Design the trim ring round the camera of a ball-shaped robot. All distances run along the lens axis from the ball's centre; the ball's radius is 47.5 mm.

The ring sits in a conical hole in a plastic band 2.2 mm thick. The cone is 13.2 mm across at 47.04 and opens outward at 31° to the axis. The lens barrel behind is 8 mm in diameter up to 45.2 and 6.6 up to 45.8, and must not touch the ring. The camera sees a cone of 118°, starting from the middle of its glass at 45.7; keep that clear. A foam seal, 8 mm inside and 14.6 outside, presses from behind: free, its face is at 45.8, and it should be pressed back to about 45. Fingers and paws will touch the front, so no sharp edges. Quantity: 60,000 a year.

The cone centres the ring and stops its depth, so the ring's outside simply follows it, from 13.2 mm at 47.04 down to 10.7 at its back. The back lies at 44.99, level with the band's inner face, and presses the foam back by 0.8.

The bore is 8.8, which leaves 0.4 round the barrel. The front is flat at 47.35. There the edge of the 118° view lies (47.35 − 45.7) × tan 59° = 2.7 from the axis, well inside the bore's 4.4. A 0.4 bevel takes the sharp edge off the bore. Outside, the rim draws in by 0.2 above the cone, so the ring stands slightly proud with a soft step.

ABS moulds with a good visible surface and bonds easily. The widest line is the cone's rim, so a plain two-plate mould parts there and needs no slide.

The part in FreeCAD (millimetres):

```python
"""Lens ring."""

from math import radians, sqrt, tan

import FreeCAD as App
import Part
from FreeCAD import Vector

BALL_R = 47.5
VISOR_WALL = 2.2
RING_D, RING_BORE, RING_FACE, RING_BEVEL = 13.2, 8.8, 47.35, 0.4
RING_CONE = 31


def turned(*profile):
    """A solid of revolution about z through points (radius, z)."""
    points = [Vector(r, 0, z) for r, z in profile]
    face = Part.Face(Part.makePolygon(points + [points[0]]))
    return face.revolve(Vector(0, 0, 0), Vector(0, 0, 1), 360)


RING_RIM = sqrt(BALL_R**2 - (RING_D / 2) ** 2)


def ring_radius(z):
    return RING_D / 2 + (z - RING_RIM) * tan(radians(RING_CONE))


low, bore = RING_RIM - VISOR_WALL + 0.15, RING_BORE / 2
ring = turned(
    (bore, low),
    (ring_radius(low), low),
    (RING_D / 2, RING_RIM),
    (RING_D / 2 - 0.2, RING_FACE),
    (bore + RING_BEVEL, RING_FACE),
    (bore, RING_FACE - RING_BEVEL),
)

result = ring
Part.show(result)
```
